A wafer grinder's cabinet is a welded frame with two long sides. Nine members tie the sides together at different heights: two under floors, one above the load ports, two under an air filter and four under the roof.

- The sides are of 50.8 mm square steel tube, and their inner faces are 1448.4 mm apart everywhere.
- Floors and a ceiling lie on the members; roof sheets have to lie flat across members and sides.
- Worst load: the one above the load ports helps to hold two ports with full pods, an estimated 700 N at mid-length.
- The same piece must fit all nine places, either way round.
- Dry, indoors, in a clean room.
- With 30 machines a year, 270 are needed.

Since the gap is the same in all nine places, one plain piece can serve them: square tube of 50.8 × 3 mm, sawn square to 1448.4 mm. It has no holes, so it has no front, back or top, and the welder can't put one in wrongly.

The outside size matches the tubes of the sides. At equal height their faces are flush, and the roof sheets lie flat across the joint. The material is S235, which welds readily to the rest and is coated with it.

I check it as if its ends were free to turn, which is worse than welded. 700 N in the middle gives 700 × 1448 / 4 = 253 N·m. The tube's section modulus is about 8270 mm³, so the stress is 31 MPa, far below the steel's 235 MPa yield. The lighter places don't need this much, but a second size would spoil the flush joints.

CAD program (build123d, mm):

```python
"""Cross beam."""

from typing import NamedTuple
from build123d import *

HALF_W, DEPTH, SKIRT_Z, ROOF_Z = 800, 2880, 70, 1800
SILL_Z, LINTEL_Z = 745, 1545  # seams under and over the windowed doors
FRONT_BAY, POST_BAY, GRIND_BAY, SERVICE_BAY, REAR_BAY = (1, 1025), (1025, 1077), (1077, 2208), (2208, 2535), (2535, DEPTH + 1)
ROOF_SEAMS = (0, FRONT_BAY[1], 1546, SERVICE_BAY[1])
SHEET = 1.9
GAP = 2
PANEL_DEEP = 25
ROW = 12
TUBE, TUBE_WALL, TUBE_R = 50.8, 3, 4.5  # frame
FASCIA_DEEP = 57.15
HEADER_X = 489
LOAD_Z = 900
ADD, CUT = Mode.ADD, Mode.SUBTRACT
X, Y, Z = Vector(1, 0, 0), Vector(0, 1, 0), Vector(0, 0, 1)
SIDES = (1, -1)
FLIP = Rot(180, 0, 0)
PITCH = {3: 0.5, 4: 0.7, 5: 0.8, 6: 1, 8: 1.25, 10: 1.5, 12: 1.75, 16: 2, 20: 2.5}
CLEAR = {3: 3.4, 4: 4.5, 5: 5.5, 6: 6.6, 8: 9, 10: 11, 12: 13.5, 16: 17.5, 20: 22}
HEAD = {3: 5.5, 4: 7, 5: 8.5, 6: 10, 8: 13, 10: 16, 12: 18, 16: 24, 20: 30}


def datum(origin, x_dir, z_dir):
    return Location(Plane(origin, x_dir=x_dir, z_dir=z_dir))


def spot(at, point=(0, 0, 0)):
    return (at * Pos(Vector(point))).position


def heading(at, way):
    return spot(at, way) - at.position


def grid(xs, ys, zs):
    return [(x, y, z) for x in xs for y in ys for z in zs]


def pair(half, middle=0):
    return middle - half, middle + half


def along_x(sketch, x0, x1, mode=ADD):
    """Extrudes a sketch in (y, z)."""
    extrude(Plane.YZ.offset(x0) * sketch, x1 - x0, dir=X, mode=mode)


def along_y(sketch, y0, y1, mode=ADD):
    """Extrudes a sketch in (x, z)."""
    extrude(Plane.XZ.offset(-y0) * sketch, y1 - y0, dir=Y, mode=mode)


def along_z(sketch, z0, z1, mode=ADD):
    """Extrudes a sketch in (x, y)."""
    extrude(Plane.XY.offset(z0) * sketch, z1 - z0, dir=Z, mode=mode)


def drill(spots, way, d, start, end, pointed=False):
    with Locations(*[Plane(Vector(p) + way * end, z_dir=way).location for p in spots]):
        Cylinder(d / 2, end - start, align=(Align.CENTER, Align.CENTER, Align.MAX), mode=CUT)
        if pointed:
            Cone(d / 2, 0, 0.3 * d, align=(Align.CENTER, Align.CENTER, Align.MIN), mode=CUT)


def thread(d, a, b, male=False, pitch=None):
    return {"male": male, "d": d, "pitch": pitch or PITCH[d], "from": [round(v, 3) for v in a], "to": [round(v, 3) for v in b]}


class Screws(NamedTuple):
    """A pattern of cap screws: the heads bear at spots, the shanks point along way and pass through grip before their thread."""
    d: int
    length: int
    grip: float
    spots: list
    way: Vector = -Z

    def moved(self, at):
        return self._replace(spots=[spot(at, p) for p in self.spots], way=heading(at, self.way))

    def clear(self, sink=0):
        drill(self.spots, self.way, CLEAR[self.d], 0, self.grip)
        if sink:
            drill(self.spots, self.way, HEAD[self.d] + (1 if self.d < 8 else 2), -sink, 0)

    def tap(self, through=0):
        drill(self.spots, self.way, self.d, self.grip, self.grip + through if through else self.length + 3 * PITCH[self.d])

    def threads(self):
        return [thread(self.d, Vector(p) + self.way * self.grip, Vector(p) + self.way * (self.length + 2 * PITCH[self.d])) for p in self.spots]


FRAME_IN = HALF_W - PANEL_DEEP - TUBE


def tube_section():
    with BuildSketch() as section:
        RectangleRounded(TUBE, TUBE, TUBE_R)
        RectangleRounded(TUBE - 2 * TUBE_WALL, TUBE - 2 * TUBE_WALL, TUBE_R - TUBE_WALL, mode=CUT)
    return section.sketch


PORT_Z = (-820, 490)
FRAME_X, FRAME_REAR, FRAME_TOP = FRAME_IN + TUBE / 2, DEPTH - PANEL_DEEP, ROOF_Z - SHEET
LOWER, MIDDLE, UPPER, FULL = (SKIRT_Z, SILL_Z - GAP / 2), (SILL_Z + GAP / 2, LINTEL_Z - GAP / 2), (LINTEL_Z + GAP / 2, ROOF_Z), (SKIRT_Z, ROOF_Z)
WINDOW_Z, WINDOW_R, WINDOW_MARGINS = (985, 1427), 30, (70, 135)  # margins at the hinge and at the latch
PIVOT = 8
STAY_IN = 6
TOWER = (-742, 50)
EYE_Y = 2715


class Cover(NamedTuple):
    """Between two seams along a side (or across the rear), and two heights. hinge: -1 or 1, the end that a door turns on."""
    span: tuple
    zs: tuple
    hinge: int = 0
    deep: float = PANEL_DEEP

    @property
    def w(self):
        return self.span[1] - self.span[0] - GAP

    @property
    def h(self):
        return self.zs[1] - self.zs[0]

    def up(self, z):
        return z - sum(self.zs) / 2

    def on_side(self, s):
        return datum((s * HALF_W, sum(self.span) / 2, sum(self.zs) / 2), s * Y, s * X)

    def on_rear(self):
        return datum((sum(self.span) / 2, DEPTH, sum(self.zs) / 2), -X, Y)

    def from_latch(self, far):
        return self.hinge * (far - self.w / 2)

    def screws(self):
        xs = [0] if self.w < 100 else pair(self.w / 2 - (125 if self.w < 600 else 140))
        return Screws(4, 8, TUBE_WALL, grid(xs, pair(self.h / 2 - ROW), [-self.deep - TUBE_WALL]), Z)

    def pegs(self):
        return [Pos(x, self.h / 2 - ROW, -self.deep) for x in pair(self.w / 2 - 130)]

    def keeper(self):
        """The screw, put in from inside, that keeps a lift-off panel on its pegs"""
        return Screws(4, 8, TUBE_WALL, [(100 if self is HEADER else 0, self.h / 2 - ROW, -self.deep - TUBE_WALL)], Z)

    def pivots(self):
        return [Pos(self.hinge * (self.w / 2 - PIVOT), y, -PIVOT) * Rot(0, 0, 90 + 90 * self.hinge) for y in pair(self.h / 2 - ROW)]

    def from_pivot(self, far):
        """A point on the line of the stay, on the door's bottom fold."""
        return Vector(self.hinge * (self.w / 2 - PIVOT - far), SHEET - self.h / 2, -PIVOT - STAY_IN)

    def window(self, more=0):
        wide = self.w - sum(WINDOW_MARGINS)
        return wide + 2 * more, WINDOW_Z[1] - WINDOW_Z[0] + 2 * more, WINDOW_R + more, [(self.from_latch(WINDOW_MARGINS[1] + wide / 2), self.up(sum(WINDOW_Z) / 2))]


INTERLOCK_SCREWS, INTERLOCK_STEM = Screws(4, 12, TUBE_WALL, grid(pair(30), [0], [-TUBE_WALL]), Z), 8
INTERLOCK_LEAD = Pos(16, 0, -TUBE - 2) * FLIP
VENT_PANEL, DIAL_PANEL, POST_STRIP, END_PANEL = Cover(FRONT_BAY, UPPER), Cover(GRIND_BAY, UPPER), Cover(POST_BAY, FULL), Cover(REAR_BAY, FULL)
FRONT_SKIRT, GRIND_SKIRT = Cover(FRONT_BAY, LOWER), Cover(GRIND_BAY, LOWER)
HEADER = Cover(pair(HEADER_X), (LOAD_Z + PORT_Z[1] + GAP, ROOF_Z), deep=FASCIA_DEEP)
HEADER_AT = datum((0, -FASCIA_DEEP, sum(HEADER.zs) / 2), X, -Y)


class Doorway(NamedTuple):
    """An opening of the frame, the span of its gasket's lip, and where its interlock sits: behind a pair of doors, at their meeting edges."""
    name: str
    span: tuple
    zs: tuple
    lip: tuple
    switch: float
    paired: bool = True

    def on(self, s):
        """On the frame's outer face, under the interlock; s is 0 for the rear. On the left it is turned over."""
        z = sum(self.zs) / 2
        return datum((s * (HALF_W - PANEL_DEEP), self.switch, z), Y, s * X) if s else datum((0, FRAME_REAR, z), -X, Y)

    def interlock(self, s):
        top = MIDDLE[1] if self.zs == BETWEEN_RAILS else ROOF_Z
        return Pos(0, 0, top - ROW - sum(self.zs) / 2) * self.on(s)


GASKET_IN = 29
BETWEEN_RAILS, FULL_OPENING = (SILL_Z + TUBE / 2, LINTEL_Z - TUBE / 2), (SKIRT_Z + TUBE, FRAME_TOP - TUBE)
SIDE_DOORWAYS = [
    Doorway("Front", (TUBE, (sum(POST_BAY) - TUBE) / 2), BETWEEN_RAILS, (TUBE, FRONT_BAY[1] - GASKET_IN), sum(FRONT_BAY) / 2),
    Doorway("Grinder", ((sum(POST_BAY) + TUBE) / 2, GRIND_BAY[1] - TUBE / 2), BETWEEN_RAILS, (GRIND_BAY[0] + GASKET_IN, GRIND_BAY[1] - GASKET_IN), sum(GRIND_BAY) / 2),
    Doorway("Service", (SERVICE_BAY[0] + TUBE / 2, SERVICE_BAY[1] - TUBE / 2), FULL_OPENING, (SERVICE_BAY[0] + TUBE / 2, SERVICE_BAY[1] - GASKET_IN), SERVICE_BAY[0] + 100, False),
]
REAR_DOORWAY = Doorway("Rear", pair(FRAME_IN), FULL_OPENING, pair(FRAME_IN), 0)
DOORWAYS = [(way, s) for s in SIDES for way in SIDE_DOORWAYS] + [(REAR_DOORWAY, 0)]
ROOF_AT = Pos(0, 0, FRAME_TOP)
ROOF_KEEPERS = {bay: Screws(4, 5, TUBE_WALL, grid((*pair(ROW), *pair(FRAME_X)), [y], [-TUBE_WALL]), Z) for bay, y in ((1, 1290), (2, 1960))}
FASCIA_H = ROOF_Z - SKIRT_Z
FASCIA_AT = datum((0, -FASCIA_DEEP, sum(FULL) / 2), X, -Y)
WINGS_AT = [FASCIA_AT, FASCIA_AT * Rot(0, 0, 180)]
WING_SCREWS = Screws(6, 16, TUBE_WALL, grid([FRAME_X], (-690, 0, 690), [0]) + grid([545], pair(FASCIA_H / 2 - 26), [0]), Z).moved(Pos(0, 0, -FASCIA_DEEP - TUBE_WALL))
POST_YS = (TUBE / 2, sum(POST_BAY) / 2, *SERVICE_BAY, FRAME_REAR - TUBE / 2)
BULKHEAD_Y = POST_YS[3] + TUBE / 2
BULKHEAD_T = 4.76
PLATE_Y = BULKHEAD_Y + BULKHEAD_T  # its face in the cabinet
BULKHEAD_SCREWS = Screws(6, 12, BULKHEAD_T, grid(pair(FRAME_X), [PLATE_Y], (200, 935, 1670)), -Y)
FFU_D = 575
CEILING_Z = LINTEL_Z + TUBE / 2
FFU_AT = Pos(0, 500, CEILING_Z + SHEET)
LOW_Z, TOP_Z = SKIRT_Z + TUBE / 2, FRAME_TOP - TUBE / 2
ROOF_BEAM_YS = (POST_YS[0], ROOF_SEAMS[1] - 10, ROOF_SEAMS[2], *POST_YS[2:4])
FOOT_X, FOOT_YS, FLOOR_BEAM_Y, BOSS_D = 640, (250, POST_YS[3]), 530, 31.75


def across(*places):
    return X, 2 * FRAME_IN, [(0, y, z) for y, z in places]


def upright(*ys):
    return Z, TOP_Z - LOW_Z - TUBE, grid((FRAME_X, -FRAME_X), ys, [(LOW_Z + TOP_Z) / 2])


def between(ys, z, x=0):
    return Y, ys[1] - ys[0] - TUBE, [(x, sum(ys) / 2, z)]


def handed(name, ys, z):
    return {f"{name} {side}": between(ys, z, s * FRAME_X) for s, side in zip(SIDES, ("right", "left"))}


WHOLE = (-TUBE / 2, FRAME_REAR + TUBE / 2)
MEMBERS = {
    **handed("Bottom rail", WHOLE, LOW_Z),
    "Front sill": across((POST_YS[0], LOW_Z)),
    "Foot beam": across(*[(y, LOW_Z) for y in FOOT_YS]),
    "Front post": upright(POST_YS[0]),
    "Post": upright(POST_YS[1], POST_YS[2], POST_YS[4]),
    "Bulkhead post": upright(POST_YS[3]),
    **handed("Front waist rail", POST_YS[0:2], SILL_Z),
    **handed("Grinder waist rail", POST_YS[1:3], SILL_Z),
    **handed("Front lintel", POST_YS[0:2], LINTEL_Z),
    **handed("Grinder lintel", POST_YS[1:3], LINTEL_Z),
    **handed("Top rail", WHOLE, TOP_Z),
    "Cross beam": across((FLOOR_BEAM_Y, LOW_Z), (POST_YS[4], LOW_Z), (POST_YS[0], LOAD_Z + PORT_Z[1]), *[(y, LINTEL_Z) for y in pair(FFU_D / 2 + 6, FFU_AT.position.Y)], *[(y, TOP_Z) for y in ROOF_BEAM_YS[1:]]),
    "Front head beam": across((POST_YS[0], TOP_Z)),
    "Rear head beam": across((POST_YS[4], TOP_Z)),
    "Front roof beam": between(ROOF_BEAM_YS[0:2], TOP_Z),
    "Middle roof beam": between(ROOF_BEAM_YS[1:3], TOP_Z),
    "Grinder roof beam": between(ROOF_BEAM_YS[2:4], TOP_Z),
}
BOSSES = grid(pair(FOOT_X), FOOT_YS, [LOW_Z]) + grid(pair(FRAME_X), [EYE_Y], [TOP_Z])


def through_frame():
    """The screws whose heads lie inside a tube of the frame; the wall behind has a hole for head and key. They are drilled in the welded frame, from templates."""
    patterns = [WING_SCREWS.moved(at) for at in WINGS_AT] + [HEADER.keeper().moved(HEADER_AT)] + [screws.moved(ROOF_AT) for screws in ROOF_KEEPERS.values()]
    patterns += [INTERLOCK_SCREWS.moved(way.interlock(s)) for way, s in DOORWAYS]
    for s in SIDES:
        patterns += [c.screws().moved(c.on_side(s)) for c in (VENT_PANEL, DIAL_PANEL, POST_STRIP, END_PANEL)]
        patterns += [c.keeper().moved(c.on_side(s)) for c in (FRONT_SKIRT, GRIND_SKIRT)]
    return patterns


def in_member(axis, long, middle, point):
    off = Vector(point) - Vector(middle)
    return all(abs(off.dot(way)) < (long if way == axis else TUBE) / 2 + 0.1 for way in (X, Y, Z))


name = "Cross beam"

axis, long, (middle, *_) = MEMBERS[name]
home = Pos(-Vector(middle))
with BuildPart() as tube:
    (along_x if axis == X else along_y if axis == Y else along_z)(tube_section(), *pair(long / 2))
    for screws in through_frame():
        if spots := [p for p in screws.spots if in_member(axis, long, middle, p)]:
            screws._replace(spots=spots).moved(home).clear(TUBE)
    for stem in (way.interlock(s) * INTERLOCK_LEAD for way, s in DOORWAYS):
        if in_member(axis, long, middle, spot(stem, -TUBE / 2 * Z)):
            drill([spot(home * stem)], heading(stem, -Z), INTERLOCK_STEM + 0.5, 0, 2 * TUBE)
    for points, way, d, reach in ((BOSSES, Z, BOSS_D + 0.25, pair(TUBE)), ([(*TOWER, FRAME_TOP)], -Z, 12, (0, 10)), ([(x, BULKHEAD_Y, z) for x, _, z in BULKHEAD_SCREWS.spots], -Y, 6, (0, 10))):
        if spots := [spot(home, p) for p in points if in_member(axis, long, middle, p)]:
            drill(spots, way, d, *reach)

result = tube.part
```
